Inside a drone's fuselage, 29 mm high within and liable to vary by 0.5 mm, this piece carries the post on which both rear wings fold, and ties fuselage and tail together at a seam through the post's axis; 100 a year. From that axis and the fuselage's, the 16 mm post has a 30 mm flange, seated 2 mm above, with four M3 screws at 45° to the centrelines and a 3 mm dowel straight behind, all on a 23 mm circle, the first wing hub runs on a 63 mm washer 19.8 mm below through a 64.4 mm belly hole, and that hub's stop and spring need a 9 mm peg 16 mm ahead, 7.9 mm long in 8.5 mm of room, taking up to 20 N m. Skin screws come at 10 either side, 39 fore and aft below, and at 27.5 either side, 51 ahead and 37 behind above; hatch screws below at 18, 53 ahead; equipment trays fasten at 27.5 on the rear end, 3.5 below, and on both flanks, 51 ahead.

The post's bore, the thrust face and the peg must stay true to each other under a blow, so I mill them in one piece from 6061-T6 aluminium, working from both sides, and anodise it.

The frame is 28 mm high in a 29 mm space. It stands on the belly, and the 1 mm of headroom absorbs the profile's error. Bushes in the top skin bridge it: they are potted in their holes while screwed down on the waxed pillars, so that the screws don't pull the skin in. A 4 mm floor, 64 × 102 mm, joins four corner pillars of 9 × 13.5 mm, which give the top screws and the trays' screws their threads.

A 63.8 mm boss passes through the belly to the thrust face. It is hollowed round a 32 mm column, behind a thrust face 2.5 mm thick, and the column's bore holds the post over 21.4 mm. The hub's stop pad pushes on the peg aslant, along a line 14.4 mm from the pivot, so 20 N m is 1.39 kN. Acting about 4.7 mm up, it bends the 9 mm peg to 91 MPa, where the alloy yields at about 240 MPa, and a 14 mm wide rib is left under it to carry that into the floor.

CAD program (build123d, mm):

```python
"""Rear frame. The origin is where the post's axis crosses the fuselage's; z points down, out of the belly, and y forward.
Only REAR_Y, EAR_SCREW_Y and TAIL_TRAY_SCREWS are given as in the whole aircraft, with y aft from the nose tip and z up."""

from functools import cache
from math import cos, radians, sin, tan
from build123d import *

LEAD_IN = 0.4
PORT, STARBOARD = 1, -1
M3 = dict(d=3, clear=3.4, sink=6.8)
HALF_H = 16.5
WALL = 2
REAR_Y = 546
HEADROOM = 1
FRAME_BELLY, FRAME_TOP = HALF_H - WALL, HALF_H - WALL - HEADROOM
EAR_SCREW_Y = 495
TAIL_TRAY_SCREWS = [(x, -3.5) for x in (-27.5, 27.5)]
FRAME_W, FRAME_FLOOR, PILLAR_W, PILLAR_L = 64, 4, 9, 13.5
REAR_FRAME = (-44, 58)
REAR_HEIGHTS = (-FRAME_TOP, FRAME_BELLY)
BOSS_D, BOSS_Z, BOSS_T, BOSS_HOLLOW_R, BOSS_RIB_W, SEAT_D, SEAT_Z = 64, 19.8, 2.5, 28.5, 14, 32, -2
SKIN_SCREWS = [(x, y) for x in (-10, 10) for y in (-39, 39)]
PILLAR_SCREWS = [(x, y) for x in (-27.5, 27.5) for y in (-37, 51)]
HATCH_SCREWS = [(x, 53) for x in (-18, 18)]
POST_D = 16
POST_FLANGE_T = 3
POST_PCD = 23
STOP_R = 16
PEG_D = 9
PEG_L = 7.9
KEY_SEAT = 2.98
KEY_L = 8


def polar(r, angle):
    return r * cos(radians(angle)), r * sin(radians(angle))


def half_section(points):
    """Half of a round piece's section, from (radius, z) corners."""
    with BuildSketch(Plane.XZ) as sketch:
        Polygon(*points, align=None)
    return sketch.sketch


def bore(d, z0, z1, point=118):
    """Half section of a drilled hole that opens at z0 and has its full size as far as z1."""
    tip = d / 2 / tan(radians(point / 2)) * (1 if z1 > z0 else -1)
    return [(0, z0), (d / 2, z0), (d / 2, z1), (0, z1 + tip)]


def turned(points, *bores):
    with BuildPart() as part:
        revolve(half_section(points), Axis.Z)
        for hole in bores:
            revolve(half_section(hole), Axis.Z, mode=Mode.SUBTRACT)
    return part.part


@cache
def drilled(d, depth, sink=0):
    """The room that a drill leaves under z = 0, with its point and its countersink."""
    mouth = [(0, 2), (sink / 2, 2), (sink / 2, 0), (d / 2, (d - sink) / 2)] if sink else [(0, 0.5), (d / 2, 0.5)]
    return turned(mouth + bore(d, 0, -depth)[2:])


def facing(point, normal):
    return Location(Plane(point, z_dir=normal))


POST_SCREWS = [polar(POST_PCD / 2, a) for a in (45, 135, 225, 315)]
EAR_TAPS = [facing((side * FRAME_W / 2, REAR_Y - EAR_SCREW_Y, 0), (side, 0, 0)) for side in (PORT, STARBOARD)]
POST_KEY = polar(POST_PCD / 2, 270)
TAP_DEPTH = 9
EAR_TAP_DEPTH = 7
POST_KEY_DEPTH = KEY_L - POST_FLANGE_T + 0.8


def frame_pillars(ends, lobes=()):
    """The four corner pillars, from the belly to the headroom under the top skin. This frame has no lobes."""
    with BuildSketch() as sketch:
        with Locations(*[(side * (FRAME_W - PILLAR_W) / 2, y) for side in (-1, 1) for y in (ends[0] + PILLAR_L / 2, ends[1] - PILLAR_L / 2)]):
            Rectangle(PILLAR_W, PILLAR_L)
        for at in lobes:
            with Locations(at):
                Circle(PILLAR_W / 2)
    return sketch.sketch


def boss_hollow():
    """It leaves a rib under the peg."""
    with BuildSketch() as sketch:
        Circle(BOSS_HOLLOW_R)
        Circle(SEAT_D / 2, mode=Mode.SUBTRACT)
        Rectangle(BOSS_RIB_W, BOSS_D, align=(Align.CENTER, Align.MIN), mode=Mode.SUBTRACT)
        fillet(sketch.vertices().filter_by(lambda v: v.Y > 1), 4.5)
    return sketch.sketch


def peg(z, way, length):
    """The stop peg, which also anchors the spring."""
    end = length * way
    return Pos(0, STOP_R, z) * turned([(0, 0), (PEG_D / 2, 0), (PEG_D / 2, end - LEAD_IN * way), (PEG_D / 2 - LEAD_IN, end), (0, end)])


def pivot_frame(ends, heights, lobes=()):
    foot, face = heights
    with BuildPart() as part:
        with BuildSketch(Plane.XY.offset(face)), Locations((0, sum(ends) / 2)):
            Rectangle(FRAME_W, ends[1] - ends[0])
        extrude(amount=-FRAME_FLOOR)
        extrude(Pos(0, 0, foot) * frame_pillars(ends, lobes), face - foot)
        with BuildSketch(Plane.XY.offset(face)):
            Circle(BOSS_D / 2 - 0.1)
        extrude(amount=BOSS_Z - face)
        with BuildSketch(Plane.XY.offset(SEAT_Z)):
            Circle(SEAT_D / 2)
        extrude(amount=face - SEAT_Z)
        extrude(boss_hollow(), BOSS_Z - BOSS_T, mode=Mode.SUBTRACT)
        add(peg(BOSS_Z, 1, PEG_L))
        with Locations(facing((*POST_KEY, SEAT_Z), (0, 0, -1))):
            add(drilled(KEY_SEAT, POST_KEY_DEPTH), mode=Mode.SUBTRACT)
        with Locations(facing((0, 0, SEAT_Z), (0, 0, -1))):
            add(drilled(POST_D, BOSS_Z - SEAT_Z, POST_D + 2 * LEAD_IN), mode=Mode.SUBTRACT)
        with Locations(*[facing((x, y, SEAT_Z), (0, 0, -1)) for x, y in POST_SCREWS]):
            add(drilled(M3["d"], TAP_DEPTH), mode=Mode.SUBTRACT)
    return part.part


@cache
def make_rear_frame():
    with BuildPart() as part:
        add(pivot_frame(REAR_FRAME, REAR_HEIGHTS))
        with Locations(*[(x, y, FRAME_BELLY) for x, y in SKIN_SCREWS + HATCH_SCREWS]):
            add(drilled(M3["d"], FRAME_FLOOR + 1), mode=Mode.SUBTRACT)
        with Locations(*[facing((x, y, -FRAME_TOP), (0, 0, -1)) for x, y in PILLAR_SCREWS]):
            add(drilled(M3["d"], TAP_DEPTH), mode=Mode.SUBTRACT)
        with Locations(*[facing((x, REAR_FRAME[0], -z), (0, -1, 0)) for x, z in TAIL_TRAY_SCREWS]):
            add(drilled(M3["d"], TAP_DEPTH), mode=Mode.SUBTRACT)
        with Locations(*EAR_TAPS):
            add(drilled(M3["d"], EAR_TAP_DEPTH), mode=Mode.SUBTRACT)
    return part.part


result = make_rear_frame()
```
